- One of two upright cheeks that hold the camera in a quadcopter's nose, set its angle and guard its lens.
- Datum: the camera's pivot, x forward, z up.
- The camera is 19 mm wide. Each side has an M2 thread at the pivot and another 5.5 mm above it. The lens is 14 mm across and reaches 22.2 mm ahead.
- The angle is set by hand, from level to at least 35° up, and must hold in flight.
- The main plate's top face is at z = -16 and the deck's underside at z = +19. The main plate is 3 mm thick, the deck 2 mm.
- Both have slots 2.4 mm wide with round ends: one 4.4 mm long centred at x = -23, one 5.6 mm long at x = +4.
- The nose may strike the ground in a crash. 4,000 a year.

Slots above and below invite a flat plate with tabs, which needs no screws of its own. I route it from 2 mm carbon-epoxy sheet. Being flat, the same piece serves left and right.

The tabs are 2.8 and 4 mm long and 2 mm deep, so they end flush with the deck. Round reliefs of 2.1 mm at their roots let a 1.5 mm cutter clear the corners, and the shoulders sit flat.

One 2.2 mm hole takes the pivot screw. The upper screw runs in an arc of 5.5 mm radius. The slot's end centres are 38° apart and the screw's play adds 2°, so the camera turns from 0 to 40° and stops there. Tightening both screws clamps it.

The front edge reaches 25.5 mm ahead of the pivot and slopes back above and below. The lens stays inside the plate's outline at every angle. A window behind the camera saves weight.

The part in CadQuery (millimetres):

```python
"""Camera plate. Drawn flat: x runs forward from the aircraft's centre, y is the height above the floor, and the camera's pivot is at (70.5, 32)."""

import math
import cadquery as cq

CAP_HEAD = 3  # the aircraft stands on the heads of its arm screws
PLATE_T = 3
ARM_T = 7
DECK_T = 2
SIDE_T = 2
STANDOFF_L = 35
BOTTOM_Z = CAP_HEAD
ARM_Z = BOTTOM_Z + PLATE_T
MIDDLE_Z = ARM_Z + ARM_T
BAY_Z = MIDDLE_Z + PLATE_T
DECK_Z = BAY_Z + STANDOFF_L
M2_CLEAR = 2.2
TAB_RELIEF = 2.1
TAB_NOSE = 0.6
CAMERA_RANGE = 40
CAMERA_PIVOT = (70.5, 0, 32)
CAMERA_SCREWS = (0, 5.5)  # the pivot, and above it one that runs in a curved slot
SIDE_TABS = [(47.5, 2.8), (74.5, 4)]  # x, length
SIDE_EDGE = [(43, BAY_Z, 1), (84, BAY_Z, 4), (96, 27, 6), (96, 40, 6), (84, DECK_Z, 4), (43, DECK_Z, 1), (43, 45, 3), (49, 39, 4), (49, 28, 4), (43, 22, 3)]  # heights
SIDE_WINDOW = [(55, 22, 2), (65, 22, 2), (62, 33.5, 6), (65, 45, 2), (55, 45, 2)]


def outline(corners):
    """A plate of the side's thickness through corners (x, y, radius)."""
    body = cq.Workplane("XY").polyline([(x, y) for x, y, _ in corners]).close().extrude(SIDE_T)
    for x, y, r in corners:
        body = body.edges(cq.selectors.NearestToPointSelector((x, y, SIDE_T / 2))).fillet(r)
    return body


def polar(radius, angle):
    """The point at an angle in degrees around the camera's pivot."""
    return radius * math.cos(math.radians(angle)), radius * math.sin(math.radians(angle))


plate = outline(SIDE_EDGE)
for x, length in SIDE_TABS:
    tabs = (
        cq.Workplane("XY")
        .pushPoints([(x, BAY_Z), (x, DECK_Z)])
        .rect(length, 2 * DECK_T)
        .extrude(SIDE_T)
        .edges("|Z")
        .fillet(TAB_NOSE)
    )
    # relief for the cutter at the tab's root
    reliefs = (
        cq.Workplane("XY")
        .pushPoints([(x + side * (length + TAB_RELIEF) / 2, z) for side in (1, -1) for z in (BAY_Z, DECK_Z)])
        .circle(TAB_RELIEF / 2)
        .extrude(SIDE_T)
    )
    plate = plate.union(tabs).cut(reliefs)
plate = plate.cut(outline(SIDE_WINDOW))

pivot = cq.Workplane("XY", origin=(CAMERA_PIVOT[0], CAMERA_PIVOT[2], 0))
inner, outer = CAMERA_SCREWS[1] - M2_CLEAR / 2, CAMERA_SCREWS[1] + M2_CLEAR / 2
start, end = 91, 89 + CAMERA_RANGE
middle = (start + end) / 2
slot = (
    pivot.moveTo(*polar(outer, start))
    .threePointArc(polar(outer, middle), polar(outer, end))
    .tangentArcPoint(polar(inner, end), relative=False)
    .threePointArc(polar(inner, middle), polar(inner, start))
    .tangentArcPoint(polar(outer, start), relative=False)
    .close()
    .extrude(SIDE_T)
)
plate = plate.cut(slot).cut(pivot.circle(M2_CLEAR / 2).extrude(SIDE_T))

result = plate
```
